Design the battery hatch in the top of a small aircraft's body. It opens by hand, without tools, and mustn't come off in flight: allow 20 N of suction, at −10 °C too.

Datum: wing-root chord, x aft, z up, mm. The recess is 176 × 222 (x × y) with corner radius 8 at z 5, and its walls lean out by 1° going up. It is centred at x 149, and 2.1 deep under the painted surface. Its ledge is 6.3 wide, with an inner edge that leans likewise, and 4.2 thick and carries a soft foam tape. Behind, two fixed plates lie under the ledge: front edges at x 225.5, y ±70, 24 wide, undersides 11.5 below the painted surface.

The hatch completes the body's hump. Its painted centre line is 58.8 high at x 85, 53.7 at 150 and 47.2 at 186, falling to about 20 at y ±111 in mid-length. The battery's top is at z 26, over y ±64 and x 61 to 129. We build 100 a year.

A thin curved shell with hooks and springs in one piece, 100 times a year, points to sintered PA12: no mould, and tough enough to flex. It is painted to match the body.

The shell is 1 mm thick with a 0.8 mm seam all round. A skirt reaching 8 mm down stiffens the rim. It is cut back at the front to stay 5 mm above the battery.

Two tongues at y ±86, outboard of the battery, reach 3.7 mm under the front ledge. Behind, two leaves 35 mm long and 2.2 thick carry barbs that hook 2 mm under the plates. Keys stand nearly 5 mm proud; fingers push them forward and lift.

The barb's depth comes from the cold. The hatch can float 0.8 mm forward, until it meets the recess's front wall, and 30 degrees of cooling shrinks the 165 mm between that wall and the plates by another 0.5. That leaves 0.7 mm of hold.

The model, in CadQuery:

```python
"""Hatch."""

import math
import cadquery as cq

ROOT_Y, ROOT_CHORD = 292, 308               # joint of body and panel
SECTION = (0.128, 0.182, 0.143, 0.06)       # weights of the upper surface, nose to tail
LAND = 1.55                                 # half the trailing edge, which must fill in the mould
SKIN = 0.25                                 # the painted face lies that far outside the foam
DRAFT = 1
GLUE = 0.1
NECK_X = -60
NECK_R = 17
HUMP = [(-85, NECK_R, 22), (NECK_X, NECK_R, 23), (-40, 21, 26), (-19, 31, 35), (2, 42, 50), (27, 51, 58), (52, 56, 62), (85, 58.5, 64),
        (115, 57.5, 64), (150, 53, 63), (186, 46, 61), (240, 32.5, 55), (282, 21, 46), (320, 10.5, 36), (356, 0, 28)]
HATCH_X, HATCH_LENGTH, HATCH_WIDTH, HATCH_R = 149, 176, 222, 6
HATCH_T, HATCH_GAP, HATCH_SEAL, LEDGE, LEDGE_T = 1, 0.8, 1.1, 6.3, 4.2
RECESS = HATCH_T + HATCH_SEAL - SKIN     # depth of the ledge under the foam's surface
SKIRT, SKIRT_GAP, SKIRT_CLEAR = 8, (0.6, 2.2), 5   # stiffens the hatch's rim; its gap to the ledge in front and behind at z 2, above which the ledge leans away, and its gap over the battery
CATCH_Y, TONGUE_Y, TONGUE = 70, 86, (4, 20)   # two catches behind, and two tongues in front, outboard of the battery
CATCH_X, CATCH_ARM, CATCH_T, CATCH_WIDTH, CATCH_BARB, CATCH_PLAY, CATCH_RAMP, CATCH_KEY = 225.5, 35, 2.2, 10, 2, 0.4, 6, 5
CATCH_ROOM, KEY_PLAY = 5, 0.5               # in the hatch, ahead of a key and round it; the leaf swings and twists, so the key goes further than the barb
KEEPER, KEEPER_Z = (13, 24), -9.2           # the plate under the ledge that a catch hooks on
PLY = 2
FLOOR_Z = -27
SLED_T = 1
BATTERY = (52, 128, 50)
BATTERY_Z = FLOOR_Z + PLY + SLED_T
SIDES = (1, -1)                             # right and left
X = cq.Vector(1, 0, 0)
Z = cq.Vector(0, 0, 1)


def ease(x, a, b):
    t = min(max((x - a) / (b - a), 0), 1)
    return t * t * (3 - 2 * t)


def faired(rows, x):
    """The row at x on a smooth curve through the rows."""
    k = min(max(sum(r[0] <= x for r in rows) - 1, 0), len(rows) - 2)
    before, a, b, after = rows[max(k - 1, 0)], rows[k], rows[k + 1], rows[min(k + 2, len(rows) - 1)]
    step, t = b[0] - a[0], (x - a[0]) / (b[0] - a[0])
    slope = lambda p, q, i: (q[i] - p[i]) / (q[0] - p[0])
    return [a[i] + (b[i] - a[i]) * t * t * (3 - 2 * t) + step * t * (1 - t) * ((1 - t) * slope(before, b, i) - t * slope(a, after, i)) for i in (1, 2)]


def leading_edge(y):
    """The body's leading edge sweeps forward toward the root."""
    return 10 * (1 - (y / ROOT_Y) ** 4)


def trailing_edge(y):
    """Two hollow curves that meet in the point of the tail."""
    y = math.hypot(y, 4) - 4
    return ROOT_CHORD + 24 * max(1 - y / (ROOT_Y - 4), 0) ** 1.7 + 24 * math.exp(-y / 28)


def aerofoil(t):
    """The square of the upper surface's height, in chords; it is negative ahead of the nose."""
    u = min(max(t, 0), 1)
    return t * ((1 - u) * sum(w * math.comb(3, k) * u ** k * (1 - u) ** (3 - k) for k, w in enumerate(SECTION))) ** 2


def squared(x, y):
    """The square of the body's height: the wing, the hump that swells from it, and the round neck."""
    wing = lambda y: ROOT_CHORD ** 2 * aerofoil((x - leading_edge(y)) / (trailing_edge(y) - leading_edge(y)))
    fade = lambda y: 1 - math.exp(-((trailing_edge(y) - x) / 30) ** 2)
    high, wide = faired(HUMP, x)
    bell = math.exp(-(y / wide) ** 2)
    blend = wing(y) + max(high ** 2 - wing(0), 0) * bell * fade(y) / max(fade(0), 1e-9)
    return blend + (high ** 2 - y * y - blend) * ease(x, -30, NECK_X) * ease(abs(y), 60, 30)


def skin(x, y):
    """The point of the foam's upper surface over x, y."""
    return cq.Vector(x, y, math.sqrt(max(squared(x, y), 0)) + LAND * ease(x, 100, 250))


def curve(points):
    return cq.Edge.makeSpline(points, parameters=list(range(len(points))))


def crown(drop):
    """All that lies within a patch of the upper surface, moved inward by drop."""
    length, width = HATCH_LENGTH + 36, HATCH_WIDTH + 36

    def section(x):
        top = [skin(x, width * (k / 20 - 0.5)) - Z * drop for k in range(21)]
        corners = [top[-1], cq.Vector(x, top[-1].y, -12), cq.Vector(x, top[0].y, -12), top[0]]
        return cq.Wire.assembleEdges([curve(top), *(cq.Edge.makeLine(a, b) for a, b in zip(corners, corners[1:]))])
    return cq.Solid.makeLoft([section(HATCH_X + length * (k / 10 - 0.5)) for k in range(11)])


def oblong(size, radius, grow=0.0):
    return cq.Sketch().rect(size[0] + 2 * grow, size[1] + 2 * grow).vertices().fillet(radius + grow)


def catch_plane(hand):
    """On the surface, over a keeper's front edge: x aft, y along the slope."""
    a, b = (skin(CATCH_X, hand * CATCH_Y + step) for step in (-KEEPER[1] / 2, KEEPER[1] / 2))
    return cq.Plane(skin(CATCH_X, hand * CATCH_Y), X, X.cross(b - a))


def hatch_catch(hand):
    """A leaf that springs forward, with a barb under the keeper and a key that stands through the hatch; in the frame of catch_plane."""
    back, barb = -CATCH_PLAY, KEEPER_Z - PLY - GLUE
    front, foot = back - CATCH_T, barb - 0.6 - CATCH_RAMP
    leaf = (
        cq.Workplane("XY", origin=(0, 0, barb))
        .center(back - CATCH_T / 2, -hand * (CATCH_ARM / 2 + 4))
        .rect(CATCH_T, CATCH_ARM + 8)
        .extrude(-barb - 2)
    )
    return (
        cq.Workplane("XZ")
        .polyline([(front, foot), (CATCH_BARB, barb - 0.6), (CATCH_BARB, barb), (back, barb), (back, CATCH_KEY - 2.5), (back + 1.5, CATCH_KEY - 1.2),
                   (back + 1.5, CATCH_KEY), (front, CATCH_KEY)])
        .close()
        .extrude(CATCH_WIDTH / 2, both=True)
        .union(leaf)
    )


def rim(grow):
    outline = oblong((HATCH_LENGTH + SKIRT_GAP[0] - SKIRT_GAP[1], HATCH_WIDTH), HATCH_R + 4, grow - LEDGE - SKIRT_GAP[0])
    return cq.Workplane("XY", origin=(HATCH_X + (SKIRT_GAP[0] - SKIRT_GAP[1]) / 2, 0, 0)).placeSketch(outline).extrude(65)


edge, under = HATCH_X - HATCH_LENGTH / 2 + LEDGE, crown(HATCH_T - SKIN)

# skirt, tongues and the catches' roots
roots = (
    cq.Workplane("XY")
    .pushPoints([(CATCH_X - 1.5, hand * (CATCH_Y - CATCH_ARM - 5)) for hand in SIDES])
    .rect(7, 10)
    .extrude(65)
)
tongues = (
    cq.Workplane("XY")
    .pushPoints([(edge - TONGUE[0] / 2 + 0.6, hand * TONGUE_Y) for hand in SIDES])
    .rect(TONGUE[0] + 1.2, TONGUE[1])
    .extrude(65)
    .edges("|Z")
    .fillet(0.4)
    .intersect(crown(RECESS + LEDGE_T + GLUE / 2))
)
battery_room = (
    cq.Workplane("XY", origin=(edge, 0, BATTERY_Z + BATTERY[2] + SKIRT_CLEAR - 20))
    .box(2 * LEDGE, BATTERY[1] + 8, 20, centered=(True, True, False))
)
frame = (
    rim(0)
    .cut(rim(-HATCH_T))
    .union(roots)
    .intersect(under)
    .union(tongues)
    .cut(crown(SKIRT))
    .cut(battery_room)
)

hatch = (
    cq.Workplane("XY", origin=(HATCH_X, 0, 5))
    .placeSketch(oblong((HATCH_LENGTH, HATCH_WIDTH), HATCH_R + 2, -HATCH_GAP))
    .extrude(60, taper=-DRAFT)
    .intersect(crown(-SKIN))
    .cut(under)
)
key_room = CATCH_ROOM + CATCH_T + KEY_PLAY
for hand in SIDES:
    hatch = hatch.cut(
        cq.Workplane(catch_plane(hand))
        .center(KEY_PLAY - CATCH_PLAY - key_room / 2, 0)
        .box(key_room, CATCH_WIDTH + 2 * KEY_PLAY, 8)
    )
hatch = hatch.union(frame)
for hand in SIDES:
    hatch = hatch.union(hatch_catch(hand).val().moved(catch_plane(hand).location))

result = hatch
```
